- Front half of the arched push handle on a toddler's walker.
- Datum: axis through the robot's ears, at mid-width, on the seam. X across, Y toward the grip, Z forward.
- Grip: centre 130 to 140 from the axis, for a hand of 10 to 36 months.
- Head: ear faces at X ±107.2, 49 mm across.
- Ear locks on the axis: hexagons with a corner forward, 20.2 across flats at X ±107.5, 20.7 at ±132.6, where a 25 mm cap begins. They must fit without play.
- Back half: sockets 3 deep from Z 0, with 2.9 mm screws, at about (±32, 131), (±90, 104), (±114, 53) and (±118.5, ±15.5). Bores 7.5 mm; those at (±90, 104) are 6.6 to locate, one of them lengthened along X.
- Load: 120 N on the grip, 31 N of it along Z; 2 N m at each ear.
- 50,000 a year.

Play at the ears would be felt at the grip, 133 mm away, so the sockets decide this piece. Each is half a hexagon cut 0.2 mm tighter than the lock. A screw post on either side, 15.5 mm from the axis, lets the screws draw the halves shut on it. The mouth flares toward the head, where the mould's cavity and core shut.

The arch is hollow PP with 2.5 mm walls: light, tough, and moulded with the parting on the seam. Along the arch each half is 12.5 mm deep. The arms are 20 mm wide and the grip grows to 26 mm, which a small hand can close on. Thirteen shallow hollows at 10 mm pitch stop it from slipping.

Ten posts of 6.5 mm reach 3 mm over the seam into the back's sockets; the two at (±90, 104) line the halves up. Thin ribs tie the posts to the walls, and ribs in the cups hold the sockets to shape under the 2 N m.

The part in CadQuery (millimetres):

```python
"""Handle half. The front half. Its posts go into the back's wells; a screw on either side of each ear socket holds that shut"""

from math import atan2, cos, degrees, pi, radians, sin, tan
import cadquery as cq

WALL = 2.5
DRAFT = 0.7
LEAST_DRAFT = 0.55
PLAY = 0.3
POST_R = 3.25
PILOT_R = 1.2
SPIGOT = 3
SHUT_OFF = 5
EAR_X = 107.2
HANDLE_LEAN = 30
ARCH = [(0, 133), (30, 131), (60, 124), (86, 108), (104, 83), (114, 53), (117.8, 25), (118, 5)]
GRIP_W, ARM_W, HANDLE_T = 26, 20, 25
CUP_X, CUP_END, CUP_R, CUP_BLEND = EAR_X + 0.3, 134.5, 23.5, 3
EAR_CAP_R = 12.5
EAR_CAP_X = 132.6
EAR_WALLS, CUP_WALLS = (94, 99.7), (118.5, 127, EAR_CAP_X - 1.3)
HEX_AF, HEX_TAPER, HEX_TIGHT = 20, 0.5, 0.2  # the screws beside the sockets go in last and draw them shut on the ear lock
ARCH_SCREWS, CUP_SCREWS = (0.12, 0.26, 0.42, 0.58, 0.74, 0.88), [(CUP_WALLS[0], 15.5), (CUP_WALLS[0], -15.5)]  # shares of the arch
GRIP_RIBS, GRIP_PITCH = 13, 10
SIDES = (-1, 1)


def both(points):
    """The points and their mirror images in X."""
    return [(s * x, y) for x, y in points for s in SIDES]


def lean(height, draft=DRAFT):
    return abs(height) * tan(radians(draft))


def bar(lx, ly, height, at, turn=0, draft=DRAFT):
    """A block of lx by ly at the seam, which narrows upward (widens, with a negative draft)."""
    d = 2 * lean(height, draft)
    return (
        cq.Workplane("XY", origin=(*at, 0))
        .transformed(rotate=(0, 0, turn))
        .rect(lx, ly)
        .workplane(offset=height)
        .rect(lx - d, ly - d)
        .loft(ruled=True, combine=False)
    )


def rod(r, x0, x1):
    """A cylinder along X."""
    return cq.Workplane(cq.Plane((x0, 0, 0), (0, 0, -1), (1, 0, 0))).circle(r).extrude(x1 - x0)


def roof(shape, at):
    """The height of a solid over a point."""
    line = cq.Edge.makeLine(cq.Vector(*at, 1), cq.Vector(*at, 50))
    return max(v.Z for v in line.intersect(shape.val()).Vertices())


def post(at, z0, z1, r=POST_R):
    """A screw boss whose face is at z0 and whose root is toward z1."""
    return cq.Workplane(obj=cq.Solid.makeCone(r, r + lean(z1 - z0), z1 - z0, cq.Vector(*at, z0)))


def pilot(at, z0, z1, r=PILOT_R):
    """The hole in a boss, with a lead-in and draft."""
    depth = z1 - z0
    return (
        cq.Workplane("XZ")
        .polyline([(0, -0.01), (r + 0.4, -0.01), (r, 0.5), (r - lean(depth, LEAST_DRAFT), depth), (0, depth)])
        .close()
        .revolve(360, (0, 0, 0), (0, 1, 0))
        .translate((*at, z0))
    )


def squircle(angle, n):
    """A point on a rounded square: n = 2 is a circle."""
    c, s = cos(radians(angle)), sin(radians(angle))
    r = (abs(c) ** n + abs(s) ** n) ** (-1 / n)
    return r * c, r * s


def loop(points):
    return cq.Wire.assembleEdges([cq.Edge.makeSpline(points, periodic=True, parameters=list(range(len(points) + 1)))])


def arch():
    return cq.Edge.makeSpline([cq.Vector(-x, y, 0) for x, y in ARCH[:0:-1]] + [cq.Vector(x, y, 0) for x, y in ARCH])


def handle_skin(wall):
    path, rings = arch(), []
    for k in range(25):
        at, way = path.positionAt(k / 24), path.tangentAt(k / 24)
        across = cq.Vector(-way.y, way.x, 0) * ((ARM_W + (GRIP_W - ARM_W) * sin(pi * k / 24) ** 2) / 2 - wall)
        rings.append(loop([at + across * c + cq.Vector(0, 0, s * (HANDLE_T / 2 - wall)) for c, s in (squircle(a, 2.2) for a in range(-90, 270, 20))]))
    above = cq.Workplane("XY").box(400, 400, 100, centered=(True, True, False))
    arm = cq.Workplane(obj=cq.Solid.makeLoft(rings)).intersect(above)

    r, end = CUP_R - wall, CUP_END - wall
    cup = (
        cq.Workplane("XY")
        .moveTo(end, 0)
        .lineTo(CUP_X, 0)
        .lineTo(CUP_X, r)
        .lineTo(CUP_X + 12, r)
        .tangentArcPoint((end, EAR_CAP_R + 0.8 - wall / 2), relative=False)
        .close()
        .revolve(180, (0, 0, 0), (1, 0, 0))
        .intersect(bar(CUP_END - CUP_X - 2 * wall, 80, 40, ((CUP_X + CUP_END) / 2, 0)))
    )
    skin = arm.union(cup).union(cup.mirror("YZ"))
    if not wall:
        # the creases in which the arms meet the cups
        skin = (
            skin.edges()
            .filter(lambda e: e.Center().z > 1 and 15 < e.Center().y < CUP_R + 2 and CUP_X < abs(e.Center().x) < CUP_END)
            .fillet(CUP_BLEND)
        )
    return skin


def hex_af(x):
    """The ear lock's size across flats at x."""
    return HEX_AF + 2 * (x - EAR_WALLS[0]) * tan(radians(HEX_TAPER))


def handle_socket():
    """Half a hexagon on its corner, with draft on the upright flats and a flared mouth toward the head, and the seat of the lock's cap."""
    sections = []
    for x, flare, draft in ((CUP_X - 0.1, 0.4, 1.5 * SHUT_OFF), (CUP_X + 0.8, 0, DRAFT), (EAR_CAP_X + 1, 0, DRAFT)):
        flat = (hex_af(x) - HEX_TIGHT) / 2 + flare
        rise = flat * tan(radians(HANDLE_LEAN))
        foot = flat + lean(rise + 1, draft)
        corners = [(-foot, -1), (foot, -1), (flat, rise), (0, 2 * rise), (-flat, rise)]
        sections.append(cq.Wire.makePolygon([cq.Vector(x, y, z) for y, z in corners], close=True))
    return cq.Workplane(obj=cq.Solid.makeLoft(sections, True)).union(rod(EAR_CAP_R + 0.25, EAR_CAP_X - 0.1, CUP_END + 1))


path = arch()
HANDLE_SCREWS = [path.positionAt(u).toTuple()[:2] for u in ARCH_SCREWS] + both(CUP_SCREWS)

# the room inside, less its ribs and bosses
inside = handle_skin(WALL)
room = inside
for at, u in zip(HANDLE_SCREWS, ARCH_SCREWS):
    way = path.tangentAt(u)
    room = room.cut(bar(1.5, 32, 20, at, degrees(atan2(way.y, way.x)), -DRAFT))
for at in both([(x, 0) for x in CUP_WALLS]):
    room = room.cut(bar(2.2, 44, 30, at, draft=-LEAST_DRAFT))
for at in HANDLE_SCREWS:
    room = room.cut(post(at, 0, 30, POST_R + PLAY))

# half of the arch, with the ear sockets
socket = handle_socket()
result = handle_skin(0).cut(room).cut(socket).cut(socket.mirror("YZ"))

# one hollow between the grip's ribs
finger = (
    cq.Workplane("XZ")
    .moveTo(0, 26)
    .circle(8)
    .revolve(70, (0, 0, 0), (1, 0, 0))
    .rotate((0, 0, 0), (1, 0, 0), -35)
    .translate((0, 0, HANDLE_T / 2 - 18.7))
)
for k in range(GRIP_RIBS):
    u = 0.5 + (k - GRIP_RIBS // 2) * GRIP_PITCH / path.Length()
    place = cq.Location(cq.Plane(path.positionAt(u), path.tangentAt(u), (0, 0, 1)))
    result = result.cut(cq.Workplane(obj=finger.val().moved(place)))

for at in HANDLE_SCREWS:
    result = result.union(post(at, -SPIGOT, 0))
for at in HANDLE_SCREWS:
    result = result.cut(pilot(at, -SPIGOT, roof(inside, at)))
```
